An empty 6.8 t rail cart is lifted by four round slings, each held by a plate that stands across the cart under its deck. The plate reaches from a beam's web to the inner face of the side skirt, 357 mm away, and is joined to the deck above. The skirt has a window there, 180 mm wide and 100 mm high, centred 96 mm below the deck's underside and on the plate. A stringer, 15 mm thick and 150 mm deep, runs through under the deck with its middle 205 mm from the web. A stiff cart may hang on two slings only, so one plate must hold 33 kN; the sling leaves sideways and turns up round the deck's edge. 240 are needed a year.

The sling leaves sideways through the window, so the plate itself becomes the hook. Its outer edge divides the window into halves of 80 mm. The sling goes in at one half, through an eye of 70 x 90 mm, round the post and out at the other.

The post is 30 mm wide and 20 mm thick. With fixed ends over the eye's 90 mm, 33 kN gives about 33 × 0.09 / 8 = 0.37 kN m, or some 125 MPa in S235. The eye's corners have a 20 mm radius to ease the stress where the post begins.

The plate is 240 mm deep at the skirt and 300 mm at the web, where the moment is largest. An open slot of 15.5 mm drops over the stringer and leaves about 115 mm below it to take the tension, while the deck takes the compression. The top corners are cut back 20 mm for welds. Laser cutting does all of this in one pass.

It leaves the post's edges square, though, and the sling bends round them under its full load: left so, they could cut it. The post's four long edges are therefore milled to a radius of 5 mm, which raises its stress to about 136 MPa. On the inside the radius runs on round the eye; on the outside it ends with the window, so that the skirt's welds keep a square edge. As 5 mm is still less than the sling's thickness, the sling also wears a sleeve from the deck's edge right round the post.

The part in CadQuery (millimetres):

```python
"""Lifting plate. Its outer edge is the post that divides a window. The sling wears a sleeve from the deck's edge right round the post."""

import cadquery as cq

RAIL_H = 134
DECK_W = 2500
DECK_T = 12
DECK_H = 500
DECK_Z = RAIL_H + DECK_H
UNDER = DECK_Z - DECK_T
LIP = 10
SKIRT_T = 8
SIDE_X = DECK_W / 2 - LIP
INNER_X = SIDE_X - SKIRT_T
WINDOW_Z, WINDOW_H = DECK_Z - 108, 100
PLATE = 15
FLANGE_T = 20
BEAM_X = 750
BEAM_W = 250
BEAM_OUT = BEAM_X + BEAM_W / 2
CHANNEL_H = 300
SNIPE = 20
STRINGER_X, STRINGER_H, SLOT_PLAY = 1080, 150, 0.5
OUTRIGGER_TIP, OUTRIGGER_ROOT = 240, CHANNEL_H
LIFT_EYE, LIFT_POST = (70, 90, 20), 30  # a 5 t round sling goes in at one half of a window, round the post and out at the other
POST_R = 5  # on the post's four long edges, which the sling bends round


def outrigger_outline():
    """From the beam's web at x = 0 to the skirt, slotted over the stringer."""
    reach = INNER_X - BEAM_OUT
    return (
        cq.Sketch()
        .polygon([(0, -SNIPE), (0, -OUTRIGGER_ROOT), (reach, -OUTRIGGER_TIP), (reach, -SNIPE), (reach - SNIPE, 0), (SNIPE, 0), (0, -SNIPE)])
        .push([(STRINGER_X - BEAM_OUT, -STRINGER_H / 2)])
        .rect(PLATE + SLOT_PLAY, STRINGER_H, mode="s")
        .reset()
    )


reach = INNER_X - BEAM_OUT
eye_w, eye_h, eye_r = LIFT_EYE

eye = (
    cq.Workplane("XY", origin=(reach - LIFT_POST - eye_w / 2, WINDOW_Z - UNDER, 0))
    .box(eye_w, eye_h, FLANGE_T, centered=(True, True, False))
    .edges("|Z")
    .fillet(eye_r)
)

plate = cq.Workplane("XY").placeSketch(outrigger_outline()).extrude(FLANGE_T).cut(eye)
plate = plate.edges("|Y").edges(">>X[-2]").fillet(POST_R)  # the post's inner edges; it runs on round the eye

# its outer edges, only as far as the window is open
window = cq.Workplane("XZ").workplane(offset=UNDER - WINDOW_Z - WINDOW_H / 2)
post = (
    window.center(reach - LIFT_POST / 2, FLANGE_T / 2)
    .rect(LIFT_POST, FLANGE_T)
    .extrude(WINDOW_H)
    .edges("|Y")
    .fillet(POST_R)
)
rounding = (
    window.center(reach, FLANGE_T / 2)
    .rect(2 * POST_R, 2 * FLANGE_T)
    .extrude(WINDOW_H)
    .cut(post)
)

result = plate.cut(rounding)
```
